We need the spacer that carries a motor above the drive head of a belt axis and encloses the coupling. Datum: the shaft's axis and the face it stands on; x points away from the slide.

It stands on a plate 60 wide that ends at x = 27, round a 38.08 mm spigot, 2.5 high. Two clamp screws in that plate, at x = -33.1, must stay reachable from above. Four M4 screws at x = ±18, y = ±17 go down through the plate, 6 mm thick, into threads below it.

The motor's face lies at height 43: NEMA 23, spigot 38.07 x 1.6, four M4 bolts on a 47.14 mm square, reaching 7.5 deep. The coupling is 30 across and stands from 5 to 40 high; both of its hubs are clamped before assembly. Torque is 1.1 N m. Yearly need: 6,000.

The shape is the same from bottom to top, so it is sawn from a 6063-T6 extrusion, faced to 43 mm and anodised.

The extruded hole is 0.9 mm under the pilot size. It is bored through to 38.12 mm in one pass, so the same bore centres the plate's spigot below and the motor's above, and the two shafts line up. It leaves 4 mm round the coupling. Both hubs are clamped beforehand, so the wall needs no window.

The block is 60 mm wide and runs from x = -28.3 to 27, which leaves the clamp screws in front free.

The four long screws have their heads in 5.5 mm deep seats, so the motor's flange lies flat over them. About 1.9 mm of wall remains between seat and bore. The motor's M4 threads are 9.5 mm deep, 2 mm more than the bolts reach.

CAD program (build123d, mm):

```python
"""Coupling housing."""

from dataclasses import dataclass
from build123d import *

width = 60
housing_rear = 27
plate_top = 65.5
bell_front, bell_top, bell_seat = -28.3, 108.5, 5.5
bell_screws = [(x, y) for x in (-18, 18) for y in (-17, 17)]
bolt_square = 47.14
pilot_d = 38.1
motor_bolts = [(x * bolt_square / 2, y * bolt_square / 2) for x in (-1, 1) for y in (-1, 1)]
WAYS = {"+X": (1, 0, 0), "-X": (-1, 0, 0), "+Y": (0, 1, 0), "-Y": (0, -1, 0), "+Z": (0, 0, 1), "-Z": (0, 0, -1)}
THREADS = {2.5: (0.45, 2.05), 3: (0.5, 2.5), 4: (0.7, 3.3), 5: (0.8, 4.2), 6: (1, 5), 9.728: (0.907, 8.8)}  # pitch, tap drill; 9.728 is G1/8
DOWN = (Align.CENTER, Align.CENTER, Align.MAX)
CUT = Mode.SUBTRACT


@dataclass
class Holes:
    """Like holes whose mouths face one way. kind: drill, flat (flat-bottomed), mill (a shallow fitting seat), tap, ream, bore, or lead for the chamfer alone; lead: the 45 degree chamfer at the mouth."""
    side: str
    spots: list
    d: float
    depth: float
    kind: str = "drill"
    lead: float = 0
    through: bool = False
    drilled: float = 0

    def __post_init__(self):
        if self.kind == "tap" and not self.drilled:
            self.drilled = self.depth + (0 if self.through else 2.5 * THREADS[self.d][0])


def drill(*sets):
    """Cuts holes in the piece that is being built."""
    for holes in sets:
        with Locations(*[Plane(spot, z_dir=WAYS[holes.side]) for spot in holes.spots]):
            Cylinder(holes.d / 2, holes.depth, align=DOWN, mode=CUT)
            if holes.drilled > holes.depth:
                Cylinder(THREADS[holes.d][1] / 2, holes.drilled, align=DOWN, mode=CUT)
            if holes.lead:
                Cone(holes.d / 2, holes.d / 2 + holes.lead, holes.lead, align=DOWN, mode=CUT)


def span(u0, u1, v0, v1, r=0, mode=Mode.ADD):
    """A rectangle between limits in the sketch that is being drawn."""
    with Locations(((u0 + u1) / 2, (v0 + v1) / 2)):
        if r:
            RectangleRounded(abs(u1 - u0), abs(v1 - v0), r, mode=mode)
        else:
            Rectangle(abs(u1 - u0), abs(v1 - v0), mode=mode)


def bell_section():
    with BuildSketch() as section:
        span(bell_front, housing_rear, -width / 2, width / 2, 0.8)
        Circle(pilot_d / 2 - 0.45, mode=CUT)
    return section.sketch


bell_h = bell_top - plate_top
bell_holes = [Holes("+Z", [(0, 0, bell_h)], pilot_d + 0.02, bell_h, "bore", 0.4, True),  # NEMA 23 pilot
              Holes("+Z", [(x, y, bell_h) for x, y in bell_screws], 7.5, bell_seat, "flat"),
              Holes("-Z", [(x, y, 0) for x, y in bell_screws], 4.5, bell_h - bell_seat, through=True),
              Holes("+Z", [(x, y, bell_h) for x, y in motor_bolts], 4, 9.5, "tap"),
              Holes("-Z", [(0, 0, 0)], pilot_d + 0.02, 1, "lead", 0.4)]

section = bell_section()
with BuildPart() as bell:
    extrude(section, amount=bell_h)
    drill(*bell_holes)

result = bell.part
```
